A gripper's two fingers hold parts of up to 8 kg between rubber pads; we need 600 a year.

Datums: y outward from the gripper's middle with the jaws open, z down from the jaw's underside, x across.
- The jaw's underside is flat from y 27 to 59 and 49 wide in x. It has M4 threads 12 deep at x ±15, y 36.5. The jaw blocks any access from above.
- The rubber pad, 56 wide and 54 high, is glued to a flat face at y 27, with its middle at z 54.5.
- The pad presses on the part with 280 N.
- Behind the finger, nothing may reach past y 59, to clear the frame that the robot's feet stand on.
- Some parts are oily.

The grip pushes the pad outward 54.5 mm below the joint, which makes 15.3 N m. The finger tips about its outer edge and pulls on the two screws at y 36.5. So its head is 26 mm high and reaches back to y 59: the lever is 22.5 mm and each screw takes 340 N. If the joint ended with the blade at y 46, it would be 800 N.

It's milled from 6061, 58 wide and 83 long. The blade is 19 mm thick with a 7 by 48 mm slot across it to save weight. Even if each 6 mm skin carried its 140 N alone over the slot's length, it would see 19 MPa.

The screws go in from the tip through deep 7.8 mm bores, and their heads bear 26 mm below the jaw. The head also has four threaded side holes and two shallow bores behind, and the blade a fine groove.

CAD program (CadQuery, mm):

```python
"""Finger. Here z runs up from the jaw's underside, so the brief's depths are negative."""

import cadquery as cq

PITCH = {3: 0.5, 4: 0.7, 5: 0.8, 6: 1, 8: 1.25, 10: 1, 14: 1.5, 16: 1.5, 20: 1}  # fine from M10 up
CLEARANCE = {3: 3.4, 4: 4.5, 5: 5.5, 6: 6.6, 8: 8.8}
COUNTERBORE = {3: 6.2, 4: 7.8, 5: 9.2, 6: 11, 8: 14.5}
TAP_RUN_OUT = 3  # pitches of drilled hole under a blind thread
SEAM_WIDTH, SEAM_DEPTH = 1.2, 0.5
JAW_INNER, JAW_OUTER = 27, 59
FINGER_DEPTH, FINGER_HEAD, FINGER_LENGTH = 58, 26, 83
FINGER_FACE, FINGER_BLADE, FINGER_SLOT = JAW_INNER, 19, 7
FINGER_SCREWS = (15, 36.5)
FINGER_BACK_HOLES = (23, 7)
FINGER_GRIP, FINGER_LINE = 26, (-FINGER_LENGTH, -FINGER_HEAD - 6)

back = FINGER_FACE + FINGER_BLADE

finger = (
    cq.Workplane("YZ")
    .polyline([
        (FINGER_FACE, 0),
        (FINGER_FACE, -FINGER_LENGTH),
        (back, -FINGER_LENGTH),
        (back, -FINGER_HEAD),
        (JAW_OUTER, -FINGER_HEAD),
        (JAW_OUTER, 0),
    ])
    .close()
    .extrude(FINGER_DEPTH / 2, both=True)
)
finger = finger.edges("|X and <Z").fillet(1)
finger = finger.edges(cq.selectors.NearestToPointSelector((0, back, -FINGER_HEAD))).fillet(4.2)

blade_slot = (
    cq.Workplane("YZ")
    .center(FINGER_FACE + FINGER_BLADE / 2, -(FINGER_LENGTH + FINGER_HEAD) / 2)
    .slot2D(FINGER_LENGTH - FINGER_HEAD - 9, FINGER_SLOT, 90)
    .extrude(FINGER_DEPTH / 2, both=True)
)
finger = finger.cut(blade_slot)

# Screw holes, sunk from the fingertip
finger = (
    finger.faces("<Z")
    .workplane(origin=(0, FINGER_SCREWS[1], -FINGER_LENGTH))
    .pushPoints([(-FINGER_SCREWS[0], 0), (FINGER_SCREWS[0], 0)])
    .cboreHole(CLEARANCE[4], COUNTERBORE[4], FINGER_LENGTH - FINGER_GRIP)
)

seam = (
    cq.Workplane("XY", origin=(0, back, FINGER_LINE[0]))
    .rect(SEAM_WIDTH, 2 * SEAM_DEPTH)
    .extrude(FINGER_LINE[1] - FINGER_LINE[0])
)
finger = finger.cut(seam)

finger = (
    finger.faces(">Y")
    .workplane(origin=(0, JAW_OUTER, -FINGER_BACK_HOLES[1]))
    .pushPoints([(-FINGER_BACK_HOLES[0], 0), (FINGER_BACK_HOLES[0], 0)])
    .hole(COUNTERBORE[4], 4)
)

# Tapped M4 holes in both sides of the head
for side, s in (("<X", -1), (">X", 1)):
    finger = (
        finger.faces(side)
        .workplane(origin=(s * FINGER_DEPTH / 2, back - 5, -FINGER_HEAD / 2))
        .pushPoints([(-5, 0), (5, 0)])
        .cboreHole(round(4 - PITCH[4], 1), 4, 6, 6 + TAP_RUN_OUT * PITCH[4])
    )

result = finger
```
